This plate stiffens the plastic belly of a six-rotor drone and carries what stands in it; 150 a year. Datum: centre of its underside, nose at -y. It is bonded to a belly that is flat to radius 154. Six arm clamps stand on it at radius 144, every 60° from +x, each on two M5 in Ø8 sleeves 19 either side of the arm's line. Each presses down with up to 490 N. Posts screw on from above with M3: 152 x 156 pitch plus two at (±76, 0); 122 x 82 about (0, 32); 75 x 59 about (0, -74). Through it pass four Ø7 sleeves on a 100 square, aerials Ø6 at (±26, 104), a Ø12 socket at (0, -27), and a 36 x 54 radio at (-99, -34) with M3 screws 33 fore and aft.

The plate has to be flat, stiff and full of holes, and it carries no wiring, so it is routed from 3 mm phenolic laminate. One program cuts the whole outline and every hole, with no tool to pay for.

At 307 mm across it covers nearly all of the flat belly. The clamps' 490 N therefore reaches the plastic through a bonded area and not at twelve screws. The sleeve holes are 0.1 mm over size.

Each post stands on a stud that is pressed in from below. The underside is countersunk to 5 mm at these 14 holes, so the heads lie flush and the plate can be bonded down flat. Posts then screw on and off from above.

Two windows, 76 x 84 and 56 x 64 mm, lie between the posts of the two boards, where nothing bears on the plate. They take out 30 cm³, about 40 g. Between them a bridge stays for the 12 mm socket and its nut.

CAD program (CadQuery, mm):

```python
"""Floor plate."""

import math

import cadquery as cq

ARM_COUNT = 6
FLOOR_R = 153.5
FLOOR_T = 3
CLAMP_R = 144
FOOT_SCREW_Y = 19
POST_SINK = 5
BELLY_SLEEVE_D, FLANGED_SLEEVE_D, SLEEVE_PLAY = 8, 7, 0.1  # steel sleeves carry the preload of every loaded screw through the nylon
TRAY_PITCH = (152, 156)
POWER_AT = (0, 32)
POWER_PITCH = (122, 82)
FLIGHT_AT = (0, -74)
FLIGHT_PITCH = (75, 59)
LINK = (36, 54, 14)
LINK_AT = (-99, -34)
SINK_SCREW_Y = 33
AERIAL_AT = [(-26, 104), (26, 104)]
OUTLET_AT = (0, -27)
OUTLET_D = 12
PAYLOAD_PITCH = 100


def grid(pitch, at=(0, 0)):
    return [(at[0] + i * pitch[0] / 2, at[1] + j * pitch[1] / 2) for i in (-1, 1) for j in (-1, 1)]


SPOKES = [2 * math.pi * k / ARM_COUNT for k in range(ARM_COUNT)]
FOOT_HOLES = [
    (
        CLAMP_R * math.cos(a) - side * FOOT_SCREW_Y * math.sin(a),
        CLAMP_R * math.sin(a) + side * FOOT_SCREW_Y * math.cos(a),
    )
    for a in SPOKES
    for side in (-1, 1)
]
PAYLOAD_HOLES = grid((PAYLOAD_PITCH, PAYLOAD_PITCH))
TRAY_POSTS = [(i * TRAY_PITCH[0] / 2, j * TRAY_PITCH[1] / 2) for i in (-1, 1) for j in (-1, 0, 1)]
POWER_POSTS, FLIGHT_POSTS = grid(POWER_PITCH, POWER_AT), grid(FLIGHT_PITCH, FLIGHT_AT)
POSTS = TRAY_POSTS + POWER_POSTS + FLIGHT_POSTS
SINK_HOLES = [(0, -SINK_SCREW_Y), (0, SINK_SCREW_Y)]


def window(width, height, radius, at):
    return (
        cq.Workplane("XY", origin=(at[0], at[1], 0))
        .rect(width, height)
        .extrude(FLOOR_T)
        .edges("|Z")
        .fillet(radius)
    )


def link_window():
    """The data link stands through floor and belly, on its heat sink."""
    return window(LINK[0] + 1, LINK[1] + 1, 3.5, LINK_AT)


BELLY_HOLES = [(FOOT_HOLES, BELLY_SLEEVE_D + SLEEVE_PLAY), (PAYLOAD_HOLES, FLANGED_SLEEVE_D + SLEEVE_PLAY), (AERIAL_AT, 6.5), ([OUTLET_AT], OUTLET_D + 0.2),
               ([(LINK_AT[0] + x, LINK_AT[1] + y) for x, y in SINK_HOLES], 3.4)]

floor = cq.Workplane("XY").circle(FLOOR_R).extrude(FLOOR_T)
for places, d in BELLY_HOLES + [(POSTS, 3.4)]:
    floor = floor.cut(cq.Workplane("XY").pushPoints(places).circle(d / 2).extrude(FLOOR_T))

floor = (
    floor.cut(link_window())
    .cut(window(76, 84, 10, (0, POWER_AT[1] + 4)))
    .cut(window(56, 64, 10, (0, FLIGHT_AT[1] - 8)))
)

sink = cq.Solid.makeCone(POST_SINK / 2, 0, POST_SINK / 2)
floor = floor.cut(cq.Workplane("XY").pushPoints(POSTS).eachpoint(lambda loc: sink.moved(loc)))

result = floor
```
